- Turns a rod's vertical push into a jaw's horizontal slide.
- Datum: pivot axis; x outward, z up; mm.
- Pivot: hardened 6 mm pin across a slot 10 wide, floor at z -8. The pin goes in last, so the lever must stand on that floor until then.
- Rod: groove 4 high, its root at x -12.2 and its flanks flat from x -11.2 to x -8.7, moving between z 3 and z -3.
- Jaw: notch 6 wide from z 11 to z 17.9, flared below that to its mouth at z 7.5, moving between x 4.25 and x -4.25 as the rod goes down.
- A plug closes the slot at x 9.3.
- Worst load: 2,340 N from the rod, when one jaw stalls alone.
- Greased for life. 1,500 a year.

Jaw and rod travels of 8.5 and 6 mm set the ratio of the arms. With 10 mm to the rod's groove, the upper arm is 14.17 mm. A right angle between them keeps that ratio constant through the swing of 17.5° to each side.

The rounded ends are 3.96 and 5.96 mm, which leaves 0.04 mm of play in groove and notch. They slide under load, so the lever is milled from 16MnCr5 flat bar and case-hardened, with its sides and bore ground. It is 9.8 mm wide to fill the slot and spread the contact.

The inner neck is the weak place: 2,340 N × 3.5 mm on 9.8 × 3.07 mm gives 530 MPa, which the hardened steel must carry only in a stall. Below the 10 mm hub is a flat sole. It holds the lever near its open position during fitting, and lifts 0.2 mm off the floor once the pin is in.

CAD program (CadQuery, mm):

```python
"""Lever, drawn at mid-swing. Its pivot axis lies along z here, and the brief's z is y.

FLOOR_Z and PIVOT_Z are heights over a zero 36.5 below the pivot; only their difference counts.
"""

import math
import cadquery as cq

LEAD = 0.5  # lead-ins of seats and slots
BALL_PLAY = 0.04  # of the levers' ends, between ground flanks
FLOOR_Z = 28.5
TRAVEL = 8.5  # of each jaw, inward from open; play and give leave the rated 8 under load
STROKE = 6  # of the piston
PIVOT_Z = 36.5
PIVOT_D = 6
INNER_ARM = 10
UPPER_ARM = INNER_ARM * TRAVEL / STROKE
SWING = math.degrees(math.asin(STROKE / 2 / INNER_ARM))  # to each side of upright
INNER_BALL_D, UPPER_BALL_D, HUB_D, LEVER_W = 4, 6, 10, 9.8
INNER_WAIST_R, UPPER_WAIST_R = 4.5, 9
SOLE_GAP, SOLE_TOE, SOLE_R = 0.2, 0.8, 1.5  # its lift once pinned, its reach inside the pivot, its corners
PIVOT_PLAY = 0.03  # in the lever's bore, since the pin is a bought size


def polar(r, angle):
    return r * math.cos(math.radians(angle)), r * math.sin(math.radians(angle))


def lever_outline():
    """The lever's outline, clockwise, each piece tangent to the last: the inner arm lies on -x, the upper arm on +y."""
    hub = HUB_D / 2
    out, down = cq.Vector(polar(1, SWING)), cq.Vector(polar(1, SWING - 90))
    depth = PIVOT_Z - FLOOR_Z - SOLE_GAP - SOLE_R
    heel, toe = out * (hub - SOLE_R) + down * depth, down * depth - out * SOLE_TOE
    toe_angle = math.degrees(math.atan2(toe.y, toe.x))
    front = cq.Vector(polar(1, toe_angle - math.degrees(math.acos((hub - SOLE_R) / toe.Length))))

    def line_to(outline, end):
        return outline.lineTo(end.x, end.y)

    def arc_to(outline, end):
        return outline.tangentArcPoint(end, relative=False)

    start = toe + front * SOLE_R
    outline = line_to(cq.Workplane("XY").moveTo(start.x, start.y), front * hub)
    for length, end_d, waist, angle in ((INNER_ARM, INNER_BALL_D, INNER_WAIST_R, 180), (UPPER_ARM, UPPER_BALL_D, UPPER_WAIST_R, 90)):
        ball = (end_d - BALL_PLAY) / 2
        spread = math.degrees(math.acos(((hub + waist) ** 2 + length ** 2 - (ball + waist) ** 2) / (2 * length * (hub + waist))))
        tip = cq.Vector(polar(length, angle))
        first, second = (cq.Vector(polar(hub + waist, angle + s * spread)) for s in (1, -1))
        for end in (first.normalized() * hub, tip + (first - tip).normalized() * ball,
                    tip + (second - tip).normalized() * ball, second.normalized() * hub):
            outline = arc_to(outline, end)
    outline = arc_to(outline, out * hub)
    outline = arc_to(line_to(outline, heel + out * SOLE_R), heel + down * SOLE_R)
    outline = arc_to(line_to(outline, toe + down * SOLE_R), start)
    return outline.close()


result = (
    lever_outline()
    .moveTo(0, 0)
    .circle((PIVOT_D + PIVOT_PLAY) / 2)
    .extrude(LEVER_W / 2, both=True)
    .edges("%CIRCLE")
    .filter(lambda e: e.IsClosed())
    .chamfer(LEAD)
)
```
